Ten pipe crawlers a year need a rear body; from the middle axle's axis, 10.75 mm above a floor with 1 mm steps, it holds flanged 3 x 6 x 2.5 mm bearings there and 78.5 mm astern, inner faces 12.2 mm apart, and 15 mm ahead a 2.96 mm hinge pin, whose 3 x 8 mm tongue tapers behind it, at 10 degrees above and below, to 5.6 mm at its end 7.2 mm on, and must stop at 10 degrees each way under 0.9 N m. A lengthwise 12 x 10 mm gearmotor turns the middle axle through 7 mm mitre gears, under a cover 4.15 mm up; its bracket lands 0.25 mm up, on 1.6 mm screws 15.9 mm and 2 mm dowels 20 mm astern, 9 mm off centre; round it go three 22 x 20 mm cells, 6, 6 and 10 mm thick, and a 22.2 mm wide board screwed at 40 mm. Lids with 16 x 11 mm screw patterns close both axle boxes 7.25 mm up, a sensor board faces astern at 91.5 mm on screws 9.4 mm apart, and M2 guide rollers at 94 mm, 9.75 mm off centre, take 25 N.

Hinge, axles and motor must stay in line, so I make one body of them. Ten a year don't pay for a mould, so it is printed in PA12 powder with tray walls 1.2 mm thick, and only the locating features are machined. Bearing seats are reamed to 5.96 mm for a press fit, and the hinge eyes to 3 mm in the same jig.

The fork has two 2 mm cheeks with a 3.4 mm gap. Behind it a pocket 8 mm high and 3.2 mm deep takes the tongue's end; its roof and floor are the stops. They bear 5 to 6.6 mm behind the pin, so 0.9 N m becomes about 155 N.

The motor's two lands stand 0.4 mm proud, so that a cutter can face them without touching the rest, and the dowels are pressed beside the screws. The floor is 0.4 mm lower under the motor, which must rest on its bracket alone. The cells lie in a tray 25 mm wide. Screws form their threads in 1.3 mm holes, and the roller arms take melted-in M2 inserts.

CAD program (FreeCAD, mm):

```python
"""Rear chassis. Coupling fork, drive block, battery tray and tail box in one print.

x = 0 is the middle axle and +x points astern; z = 0 is the floor, 10.75 below the axle's axis.
"""

import math
import FreeCAD as App
import Part
from FreeCAD import Vector

AXLE_Z = 10.75
HINGE_X = -15
MIDDLE_X = 0
REAR_X = 78.5
TAIL_ROLLER_X = 94
ROLLER_Y = 9.75
BELLY_Z, WALL, BOX_W = 4.5, 1.2, 16
FLOOR_Z = BELLY_Z + WALL
FIT, LEAD_IN, PIN_LEAD_IN, EDGE = 0.15, 0.3, 0.2, 0.8  # play a side between nesting pieces; chamfer at a mouth, and at a pin's; chamfer on a box's belly
M16 = 1.6
PILOT_D = 1.3
PILOT_DEPTH = 4.8
BOSS_D = 3.8
AXLE_D = 3
AXLE_BEARING = dict(bore=AXLE_D, inner_d=4.1, race_d=5.1, outer_d=6, width=2.5)  # MF63ZZ
FLANGE_T = 0.6
AXLE_SEAT_D = 5.96
BEARING_Y = BOX_W / 2 + FLANGE_T - AXLE_BEARING["width"]  # the bearings' inner faces, and the room between the box walls
ARM_W, ARM_T, DECK_Z = 4.8, 3, 16.8
ARM_Z, ARM_OUT_Y = DECK_Z - ARM_T, ROLLER_Y + ARM_W / 2
INSERT_D = 3
BLOCK_L = 20
BLOCK_Z = 18
LID_SCREWS = (16, 11)
ROOM_X, THROAT_W = (-5.2, 6), 6  # gear room and the shaft's way into it
COVER_Z = 14.9
COVER_LEDGE = 0.6
NECK_X, NECK_W, NECK_Z = 9, 17, 15.5
SLOT_Z, SLOT_W = (7.5, 11.2), 0.6  # two blind grooves in the block's front face, beside its corners; no part goes into them, so leave them out of the next print
FORK_W, FORK_GAP, FORK_R, GUSSET_Z = 7.4, 3.4, 3.5, 17.5
TONGUE_H = 8
STOP_POCKET_DEPTH = 3.2
PIVOT_D = 3
FORK_LEAD_IN = 0.5
MOTOR_X = 12
MOTOR_RELIEF = 0.4
DISC_X = 39
BRACKET_T, BRACKET_W, BRACKET_END_X = 1.8, 14.2, 22
EAR_X = 15.9
EAR_Y = 9
EAR_Z = 11
LAND_W = 3.5
LAND_H = 0.4
DOWEL_X = 20
DOWEL_SEAT_D = 1.96
TRAY_X, TRAY_W, TRAY_Z, TRAY_R, TRAY_CHAMFER, RIM_R = (12, 66), 25, 23.6, 1.5, 2.2, 0.4
WINDOW_W, WINDOW_CHAMFER = 16, 1.2
CELL_L = 18.5
CELL_X = (14.8, 64.5)
LOWER_CELL_T = 10  # stock size 102020
PAD_L = 10
PAD_W = 12
PAD_T = 0.5
PACK_Z = 16.7
PACK_T = 0.8
PACK_SCREW_X, PACK_SCREW_Y = 40, 9.1
LOWER_CELL_Z = PACK_Z + PACK_T - LOWER_CELL_T
TAIL_BEAM_X = 91.5
RANGE_SCREW = (4.7, -2.8)
RANGE_SCREW_Z, RANGE_PILOT_DEPTH = ARM_Z + ARM_T / 2, 3.7
UP, DOWN, ASTERN = Vector(0, 0, 1), Vector(0, 0, -1), Vector(1, 0, 0)


def both(size):
    return -size / 2, size / 2


def block(x, y, z):
    """A box between three pairs of limits."""
    return Part.makeBox(*(abs(b - a) for a, b in (x, y, z)), Vector(min(x), min(y), min(z)))


def post(at, d, length, way=UP):
    """A cylinder that starts at a point and runs one way."""
    return Part.makeCylinder(d / 2, length, at, way)


def bore(at, d, depth, way=DOWN, lead_in=0.0):
    """A hole from its mouth inward, with a chamfer at the mouth."""
    if not lead_in:
        return post(at, d, depth, way)
    mouth = Part.makeCone(d / 2 + lead_in, d / 2, lead_in, at, way)
    return mouth.fuse(post(at + way * lead_in, d, depth - lead_in, way))


def pilot(at, depth=PILOT_DEPTH, way=DOWN):
    """The hole for a thread-forming screw."""
    return bore(at, PILOT_D, depth, way, (M16 - PILOT_D) / 2 + 0.05)


def outline(points):
    return Part.Face(Part.makePolygon(points + points[:1]))


def mirrored(points):
    """A whole outline from its half on the +y side."""
    return points + [Vector(p.x, -p.y, p.z) for p in reversed(points)]


def trough(x, width, z, bevel):
    """The body between two x limits whose lower edges are bevelled."""
    half = [Vector(x[0], width / 2 - bevel, z[0]), Vector(x[0], width / 2, z[0] + bevel), Vector(x[0], width / 2, z[1])]
    return outline(mirrored(half)).extrude(ASTERN * (x[1] - x[0]))


def tub(x, width, z, radius, bevel, rim=0.0):
    """A body with round upright corners and bevelled lower edges; rim rounds its upper edge."""
    body = block(x, both(width), z)
    body = body.makeFillet(radius, [e for e in body.Edges if abs(e.CenterOfMass.z - sum(z) / 2) < 0.01])
    if rim:
        body = body.makeFillet(rim, [e for e in body.Edges if e.CenterOfMass.z > z[1] - 0.01])
    return body.common(trough(x, width, z, bevel))


def inner_bevel(bevel):
    return bevel - WALL * (2 - math.sqrt(2))


def bearing_seats(x):
    return [bore(Vector(x, side * BOX_W / 2, AXLE_Z), AXLE_SEAT_D, BOX_W / 2 - BEARING_Y, Vector(0, -side, 0), LEAD_IN) for side in (-1, 1)]


def lid_screws(x):
    return [(x + i * LID_SCREWS[0] / 2, j * LID_SCREWS[1] / 2) for i in (-1, 1) for j in (-1, 1)]


def round_bar(x, y, width, z, round_root=True):
    """A flat bar along x with a half-round end, or two; x gives the centres of the ends."""
    r = width / 2
    a, b = Vector(x[0], y - r, z[0]), Vector(x[1], y - r, z[0])
    c, d = Vector(x[1], y + r, z[0]), Vector(x[0], y + r, z[0])
    tip = Part.Arc(b, Vector(x[1] + r, y, z[0]), c)
    root = Part.Arc(d, Vector(x[0] - r, y, z[0]), a) if round_root else Part.LineSegment(d, a)
    edges = [Part.LineSegment(a, b), tip, Part.LineSegment(c, d), root]
    return Part.Face(Part.Wire([e.toShape() for e in edges])).extrude(UP * (z[1] - z[0]))


def room(z, margin):
    """The gear room with the throat for the motor's shaft, open upward."""
    end = MOTOR_X - BRACKET_T
    half = [
        Vector(ROOM_X[0] - margin, BEARING_Y + margin, z),
        Vector(ROOM_X[1] + margin / 3, BEARING_Y + margin, z),
        Vector(ROOM_X[1] + margin / 3, THROAT_W / 2 + margin, z),
        Vector(end, THROAT_W / 2 + margin, z),
    ]
    return outline(mirrored(half)).extrude(UP * BLOCK_Z)


front, tail_end = MIDDLE_X - BLOCK_L / 2, REAR_X + BLOCK_L / 2
inside_x, inside_w = (TRAY_X[0] + WALL, TRAY_X[1] - WALL), TRAY_W - 2 * WALL
holes = []

chassis = tub((front, MIDDLE_X + BLOCK_L / 2), BOX_W, (BELLY_Z, BLOCK_Z), EDGE, EDGE)
chassis = chassis.fuse(trough((NECK_X, TRAY_X[0]), NECK_W, (BELLY_Z, NECK_Z), EDGE))
chassis = chassis.fuse(tub(TRAY_X, TRAY_W, (BELLY_Z, TRAY_Z), TRAY_R, TRAY_CHAMFER, RIM_R))
chassis = chassis.fuse(tub((inside_x[1], tail_end), BOX_W, (BELLY_Z, BLOCK_Z), EDGE, EDGE)).removeSplitter()
chassis = chassis.cut(tub(inside_x, inside_w, (FLOOR_Z, TRAY_Z), TRAY_R - WALL, inner_bevel(TRAY_CHAMFER)))

# Windows in the tray's end walls
for x, sill in ((TRAY_X[0], NECK_Z), (inside_x[1], BLOCK_Z)):
    half = [Vector(x, WINDOW_W / 2, sill), Vector(x, WINDOW_W / 2, TRAY_Z - WINDOW_CHAMFER), Vector(x, WINDOW_W / 2 + WINDOW_CHAMFER, TRAY_Z)]
    chassis = chassis.cut(outline(mirrored(half)).extrude(ASTERN * WALL))

# Coupling fork with its gussets
hinge = Vector(HINGE_X, -FORK_W / 2, AXLE_Z)
bottom, top = hinge - UP * FORK_R, hinge + UP * (FORK_R + 0.8)
shoulder = hinge + Vector(-FORK_R * math.cos(math.radians(45)), 0, FORK_R * math.sin(math.radians(45)))
slope = shoulder - top
meet = top + slope * (((top - hinge).Length ** 2 - FORK_R ** 2) / slope.Length ** 2)  # where the gusset's slope runs into the round end
gusset = Part.makePolygon([
    bottom,
    Vector(front, hinge.y, AXLE_Z - FORK_R),
    Vector(front, hinge.y, GUSSET_Z),
    Vector(front - 1, hinge.y, GUSSET_Z),
    top,
    meet,
])
round_end = Part.Arc(meet, hinge - ASTERN * FORK_R, bottom).toShape()
fork = Part.Face(Part.Wire(gusset.Edges + [round_end])).extrude(Vector(0, FORK_W, 0))
chassis = chassis.fuse(fork).removeSplitter()
chassis = chassis.cut(block((HINGE_X - FORK_R - 1, front), both(FORK_GAP), (BELLY_Z, BLOCK_Z)))
chassis = chassis.cut(block((front, front + STOP_POCKET_DEPTH), both(FORK_GAP), [AXLE_Z + z for z in both(TONGUE_H)]))  # its roof and floor are the hinge's stops
mouth = [
    Vector(HINGE_X - FORK_R - 2 * FORK_LEAD_IN, FORK_GAP / 2 + 2 * FORK_LEAD_IN, BELLY_Z),
    Vector(HINGE_X - FORK_R + 2 * FORK_LEAD_IN, FORK_GAP / 2, BELLY_Z),
]
chassis = chassis.cut(outline(mirrored(mouth)).extrude(UP * BLOCK_Z))
for side in (-1, 1):
    holes.append(bore(Vector(HINGE_X, side * FORK_W / 2, AXLE_Z), PIVOT_D, FORK_W / 2, Vector(0, -side, 0), LEAD_IN))
    chassis = chassis.cut(block((front, front + SLOT_W), (side * (BOX_W / 2 - EDGE - SLOT_W), side * (BOX_W / 2 - EDGE)), SLOT_Z))

# Gear room and the ledge for its cover
chassis = chassis.cut(room(FLOOR_Z, 0))
chassis = chassis.cut(room(COVER_Z, COVER_LEDGE))

# Slot for the motor bracket and relief under the motor
slot_x = MOTOR_X - BRACKET_T - FIT
chassis = chassis.cut(block((slot_x, inside_x[0]), both(BRACKET_W + 2 * FIT), (FLOOR_Z, BLOCK_Z)))
chassis = chassis.cut(block((slot_x, DISC_X), both(BRACKET_W + 2 * FIT), (FLOOR_Z - MOTOR_RELIEF, FLOOR_Z)))

# Two faced lands with dowels put the motor's shaft on the axle's axis; bosses for the pack board, plinth for the lower cell
for side in (-1, 1):
    chassis = chassis.fuse(block((inside_x[0], BRACKET_END_X), (side * (BRACKET_W / 2 + FIT), side * inside_w / 2), (FLOOR_Z, EAR_Z - LAND_H)))
    chassis = chassis.fuse(round_bar((EAR_X, DOWEL_X), side * (EAR_Y + 0.05), LAND_W, (EAR_Z - LAND_H, EAR_Z)))
    holes.append(pilot(Vector(EAR_X, side * EAR_Y, EAR_Z)))
    holes.append(bore(Vector(DOWEL_X, side * EAR_Y, EAR_Z), DOWEL_SEAT_D, EAR_Z - FLOOR_Z - 1, lead_in=PIN_LEAD_IN))
    chassis = chassis.fuse(block((PACK_SCREW_X - BOSS_D / 2, PACK_SCREW_X + BOSS_D / 2), (side * (PACK_SCREW_Y - BOSS_D / 2), side * inside_w / 2), (PACK_Z - PILOT_DEPTH - 1.5, PACK_Z)))
    holes.append(pilot(Vector(PACK_SCREW_X, side * PACK_SCREW_Y, PACK_Z)))
chassis = chassis.fuse(block([CELL_X[1] - CELL_L / 2 + x for x in both(PAD_L)], both(PAD_W), (FLOOR_Z, LOWER_CELL_Z - PAD_T))).removeSplitter()

# Tail box: room round the axle, and a tunnel that passes the sensor's plug
chassis = chassis.cut(block((REAR_X + ROOM_X[0], REAR_X + ROOM_X[1]), both(2 * BEARING_Y), (FLOOR_Z, BLOCK_Z)))
chassis = chassis.cut(block((inside_x[1], tail_end), both(2 * BEARING_Y), (FLOOR_Z, AXLE_Z - 1)))

# Tail beam and roller arms
beam = [Vector(tail_end - EDGE, BOX_W / 2, ARM_Z), Vector(tail_end + 1, BOX_W / 2 + 1, ARM_Z), Vector(TAIL_BEAM_X, ARM_OUT_Y, ARM_Z)]
chassis = chassis.fuse(outline(mirrored(beam)).extrude(UP * ARM_T))
for y in (-ROLLER_Y, ROLLER_Y):
    chassis = chassis.fuse(round_bar((TAIL_BEAM_X, TAIL_ROLLER_X), y, ARM_W, (ARM_Z, DECK_Z), round_root=False))
    holes.append(bore(Vector(TAIL_ROLLER_X, y, DECK_Z), INSERT_D, ARM_T))
for y in both(2 * RANGE_SCREW[0]):
    chassis = chassis.fuse(post(Vector(TAIL_BEAM_X, y, RANGE_SCREW_Z), BOSS_D, TAIL_BEAM_X - tail_end, Vector(-1, 0, 0)))
    holes.append(pilot(Vector(TAIL_BEAM_X, y, RANGE_SCREW_Z), RANGE_PILOT_DEPTH, Vector(-1, 0, 0)))
chassis = chassis.removeSplitter()

for axle_x in (MIDDLE_X, REAR_X):
    holes += bearing_seats(axle_x)
    for x, y in lid_screws(axle_x):
        holes.append(pilot(Vector(x, y, BLOCK_Z)))
for hole in holes:
    chassis = chassis.cut(hole)

result = chassis.removeSplitter()
Part.show(result)
```
